- Lower piston and rod of an air gripper: 47 N upward at 0.6 MPa, 1.8 mm stroke, 20,000 a year. Datum: lower face, z up.
- Slides in a 10 mm honed bore, sealed by a 7.1 x 1.6 O-ring.
- Lands on a 4 mm flat stop at z = 0 with 62 N.
- A second piston, bored 5.25, slides on the rod. Its seal has a fitted bore of 4.8 mm and must pass over the rod's top at assembly. At full opening its lower face comes to z = 8.3, against a soft ring 8 x 4.8 x 1.
- Carries a slit magnet ring, 9.6 x 7 x 2.5, read from outside.
- At z = 26.16 a 1.99 mm cross pin carries two rollers side by side, each 3 mm across and 1.5 wide. They run in two finger arms, together 2.4 mm thick, that reach 3.2 mm below the pin.

The magnet rules out a magnetic steel, and the pin's ears want something harder than aluminium. Stainless 303 meets both and turns well, so head and rod are one piece from bar, with the rod ground.

The head is 9.94 mm across. Its seal groove, 7.2 mm at the bottom, squeezes the ring 0.2 mm, or 12.5%. The rod is 5.22 mm, 0.03 under the second piston's bore. Above it a 15° cone drops to 4.8 mm, so the seal passes slot and pin hole without squeeze.

The top slot is 3.1 mm wide for the rollers and narrows to 2.6 mm for the arms. The hollow ledge between the two lies 0.1 mm under the rollers and holds them until the pin lifts them. The ears average 0.78 mm: 47 / (2 x 0.78 x 1.99) = 15 MPa in the holes. The slot's floor lies 3.8 mm below the pin, clear of the arms.

The model, in CadQuery:

```python
"""Piston A."""

from math import radians, tan
import cadquery as cq

SHUT = -5
PIVOT_X = 5.0
PIVOT_Z = 35.8
LEAD_ANGLE = 30
RECESS_USABLE = 1.5
CLIP_T = 1.0
CLEVIS_D, CLEVIS_SLOT_W, ROD_OVER_PIN = 4.8, 3.1, 2.0
ROD_D, CLEVIS_L, ROD_LEAD_ANGLE = 5.25, 6.1, 15  # a cone under the slot opens the seal onto the rod
ARM_SLOT_W, ARM_SLOT_DEPTH = 2.6, 5.8
CRADLE_R, CRADLE_DROP = 6.0, 0.1  # the wide slot ends in a hollow ledge on each ear, where the rollers lie until the pin lifts them
PIN_D = 2.0
CENTRE_ROLLER_D = 3.0
PISTON_GROOVE = (7.2, 2.0)
EDGE = 0.3  # lead-in chamfer
BOSS_TOP = 6.7
PISTON_D, ROD_PLAY = 9.94, 0.03
HEAD_TOP, A_GROOVE_Z = 7.3, 1.0
MAGNET_BORE = 7.0
MAGNET_Z, MAGNET_GROOVE_W = 3.8, 2.7
NECK_D = 4.8
NECK_W = 1.1


def pin_z(angle):
    """Height of the centre pin at a finger angle."""
    return PIVOT_Z + PIVOT_X * tan(radians(angle))


def lead_h(wide, narrow, angle=LEAD_ANGLE):
    """Length of a lead-in cone between two diameters."""
    return (wide - narrow) / 2 / tan(radians(angle))


CAP_Z = RECESS_USABLE + CLIP_T
ROD_PIN_Z = pin_z(SHUT) - CAP_Z - BOSS_TOP
A_LENGTH = ROD_PIN_Z + ROD_OVER_PIN
CRADLE_OVER_PIN = CRADLE_R - CENTRE_ROLLER_D / 2 - CRADLE_DROP


def half_section(points):
    """The section of a round piece about z, from (diameter, z) corners."""
    return cq.Workplane("XZ").polyline([(d / 2, z) for d, z in points]).close()


def groove(d, size, z):
    """Corners of a groove that starts at z in a face of diameter d, upward."""
    return [(d, z), (size[0], z), (size[0], z + size[1]), (d, z + size[1])]


rod, clevis = ROD_D - ROD_PLAY, A_LENGTH - CLEVIS_L

# Head with seal and magnet grooves, bumper neck, rod, lead-in cone and clevis
piston = half_section([
    (0, 0), (PISTON_D - 2 * EDGE, 0), (PISTON_D, EDGE),
    *groove(PISTON_D, PISTON_GROOVE, A_GROOVE_Z), *groove(PISTON_D, (MAGNET_BORE, MAGNET_GROOVE_W), MAGNET_Z),
    (PISTON_D, HEAD_TOP - EDGE), (PISTON_D - 2 * EDGE, HEAD_TOP), (NECK_D, HEAD_TOP), (NECK_D, HEAD_TOP + NECK_W),
    (rod, HEAD_TOP + NECK_W), (rod, clevis - lead_h(rod, CLEVIS_D, ROD_LEAD_ANGLE)), (CLEVIS_D, clevis),
    (CLEVIS_D, A_LENGTH - EDGE), (CLEVIS_D - 2 * EDGE, A_LENGTH), (0, A_LENGTH),
]).revolve(360, (0, 0, 0), (0, 1, 0))

# Slot for the fingers' arms, widened down to the rollers' cradle, and the pin hole
arm_slot = (
    cq.Workplane("XY", origin=(0, 0, A_LENGTH - ARM_SLOT_DEPTH))
    .box(2 * ROD_D, ARM_SLOT_W, ARM_SLOT_DEPTH, centered=(True, True, False))
)
cradle = (
    cq.Workplane("XZ", origin=(0, 0, ROD_PIN_Z + CRADLE_OVER_PIN))
    .circle(CRADLE_R)
    .extrude(CLEVIS_SLOT_W / 2, both=True)
)
pin_hole = (
    cq.Workplane("XZ", origin=(0, 0, ROD_PIN_Z))
    .circle(PIN_D / 2)
    .extrude(ROD_D, both=True)
)

result = piston.cut(arm_slot).cut(cradle).cut(pin_hole)
```
